An instrument's hood turns on two of these, 300 a year. Measure outward from the case's outer face. The case is 1.5 mm steel with a reamed 9 mm hole, and an M8 ring nut, 8 mm thick, clamps the pin from inside. The hood's 14.2 mm bore bears between 2 and 8 mm. A washer at 10 to 12 mm must not turn, though the hood's friction drags it either way with 3.5 N m; its 14.2 mm hole is narrowed to 11.2 mm by two flats. Disc springs of 14.2 mm bore follow. They are set by a cap with an M6 stem 8 mm long, whose boss ends at 14.9 mm and must be free to go 0.7 mm further in. The springs pull the pin with 1,110 N, and hood and gas spring load it sideways with up to 180 N. Salt buffer may splash it.

Salt splashes and a running surface point to stainless steel; 303 turns well, and the pin is passivated. The 14 mm shoulder is 14.2 mm long, just short enough for the cap's last 0.7 mm. An 8.95 mm pilot centres it in the reamed hole. The pilot is 1.3 mm long, less than the sheet, so shoulder and nut clamp the steel and not the pilot.

Flats 11 mm across, from 9 mm to the end, key the washer and take a spanner. The outer end is tapped M6 for the cap's stem.

The weakest section is the 6.2 mm relief before the M8 thread. The side load bends it with 180 x 11.3 = 2,030 N mm, or 87 MPa, if the shoulder's seat gives no help. The springs add 37 MPa. Both count in full only if that seat opens, and the nut's preload is to keep it shut and to help keep the washer's 3.5 N m from unscrewing the pin.

So the pin is tightened with 7 N m on its flats while the nut is held. At a friction of 0.15 that gives about 4,200 N: 139 MPa of pull and 74 MPa of twist, together 189 MPa against a yield of roughly 240 MPa. The springs leave 4,200 - 1,110 = 3,090 N on the seat. It opens only at about 3,090 x 2.4 = 7,400 N mm, so it takes most of the bending. Seat and thread hold 2.6 + 1.8 = 4.4 N m against the 3.5, but only at full preload. The clamped sheet is so thin that the pin stretches by less than 0.01 mm. Settling by little more than 0.001 mm takes 16% of the preload, and the hold is then down to 3.5 N m. The nylon patch meant for this thread only drags, and would not stop the hood from unscrewing the pin.

So the M8 thread must have a dry adhesive patch instead, and a new one whenever the pin has been undone. On 6.2 mm of engaged thread, 5 MPa of shear gives 3.1 N m and the springs' pull adds 0.5: 3.6 N m against the 3.5, even with the seat open. The relief then bears 87 + 37 = 124 MPa and at most 75 MPa of twist, together about 180 MPa. The usual torque for an M8 screw would make the relief yield, so the 7 N m must stand on the drawing, and the patch with it.

CAD program (build123d, mm):

```python
"""Pivot pin. Its pilot locates it in the case, and its shoulder and nut clamp bare steel: the case is masked there when it is painted. Its flats key the washer under the disc springs."""

from build123d import *

AX, AY, AZ = Vector(1, 0, 0), Vector(0, 1, 0), Vector(0, 0, 1)
LEFT, RIGHT = SIDES = (-1, 1)
CUT = Mode.SUBTRACT
PITCH = {2: 0.4, 2.5: 0.45, 3: 0.5, 4: 0.7, 5: 0.8, 6: 1, 8: 1.25, 10: 1}
LEAD_IN = 0.4


def mid(span):
    return (span[0] + span[1]) / 2


def size(span):
    return span[1] - span[0]


def around(centre, width):
    return (centre - width / 2, centre + width / 2)


def sided(side, span):
    return span if side > 0 else (-span[1], -span[0])


def seat(point, up=AZ, along=None):
    """The place of a piece whose z axis points up and whose x axis points along."""
    return Plane(point, x_dir=along or (AY if abs(up.X) > 0.9 else AX), z_dir=up).location


HALF = 310
HOOD_HALF = 312
HOOD_T = 10
PIVOT_D = 14
PIVOT_FLATS = 11
PIVOT_PILOT = (9, 1.3)
PIVOT_THREAD = (8, 11)
PIVOT_RELIEF = (6.2, 2)
PILOT_PLAY = 0.05
CAP_SPIGOT = 0.7
CAP_THREAD = (6, 8)
CAP_TRAVEL = 0.7
PIVOT_RECESS, FRICTION_WASHER, PRESSURE_WASHER = (28.5, 4), (14.3, 28, HOOD_HALF - HALF), (28, 2)
DISC_SPRING, DISC_COUNT = (14.2, 28, 1, 1.2), 3  # DIN 2093 B 28 in series, each pressed from 1.8 to 1.2 high: 1110 N, and 980 N when the stack has settled by 0.3
PRESSURE_WASHER_Z = 2 * FRICTION_WASHER[2] + HOOD_T - PIVOT_RECESS[1]
DISC_ZS = [PRESSURE_WASHER_Z + PRESSURE_WASHER[1] + k * DISC_SPRING[3] for k in range(DISC_COUNT)]
CAP_Z = DISC_ZS[-1] + DISC_SPRING[3]
PIVOT_SHOULDER, PIVOT_FLATS_Z = CAP_Z - CAP_SPIGOT - CAP_TRAVEL, PRESSURE_WASHER_Z - 1


def sketch_plane(way, at):
    return Plane(way * at, x_dir=AY if way == AX else AX, z_dir=way)


def block(x, y, z, mode=Mode.ADD, r=0, along=AZ):
    """Extrudes the rectangle between two spans along the third; r rounds its corners."""
    across, up, depth = (y, z, x) if along == AX else (x, (-z[1], -z[0]), y) if along == AY else (x, y, z)
    with BuildSketch(sketch_plane(along, depth[0])) as outline:
        with Locations((mid(across), mid(up))):
            if 2 * r >= min(size(across), size(up)):
                SlotOverall(max(size(across), size(up)), 2 * r, rotation=90 * (size(up) > size(across)))
            elif r:
                RectangleRounded(size(across), size(up), r)
            else:
                Rectangle(size(across), size(up))
    extrude(outline.sketch, size(depth), dir=along, mode=mode)


def rods(d, points, way, length, mode=Mode.ADD):
    with Locations([seat(p, way) for p in points]):
        Cylinder(d / 2, length, align=(Align.CENTER, Align.CENTER, Align.MIN), mode=mode)


def drill(d, points, way, depth):
    rods(d, points, way, depth, CUT)


def blind_thread(d, points, way, depth):
    """A tapped hole for a screw that enters by depth, with the tap's run-out and the core drill below it."""
    drill(d, points, way, depth + 2 * PITCH[d])
    drill(round(d - PITCH[d], 1) if d > 2.5 else d - PITCH[d], points, way, depth + 5 * PITCH[d])


def spun(profile, mode=Mode.ADD):
    """Revolves (diameter, z) corners about z."""
    with BuildSketch(Plane.XZ) as section:
        Polygon(*[(d / 2, z) for d, z in profile], align=None)
    revolve(section.sketch, Axis.Z, mode=mode)


def eased(d, z0, z1, edge=LEAD_IN):
    """The corners of a round length with a lead-in at both ends."""
    return [(d - 2 * edge, z0), (d, z0 + edge), (d, z1 - edge), (d - 2 * edge, z1)]


def spanner_flats(across, d, z):
    for side in SIDES:
        block(around(0, d), sided(side, (across / 2, d)), z, CUT)


shoulder, (pilot, pilot_h), (thread, length), (relief, relief_w) = PIVOT_SHOULDER, PIVOT_PILOT, PIVOT_THREAD, PIVOT_RELIEF
stud = [(0, -length), (thread - 1.6, -length), (thread, 0.8 - length), (thread, -pilot_h - relief_w), (relief, -pilot_h - relief_w), (relief, -pilot_h), (pilot - 0.6, -pilot_h), (pilot - PILOT_PLAY, 0.3 - pilot_h), (pilot - PILOT_PLAY, 0)]
with BuildPart() as part:
    spun([*stud, *eased(PIVOT_D, 0, shoulder), (0, shoulder)])
    spanner_flats(PIVOT_FLATS, PIVOT_D, (PIVOT_FLATS_Z, shoulder))
    blind_thread(CAP_THREAD[0], [(0, 0, shoulder)], -AZ, CAP_THREAD[1])

result = part.part
```
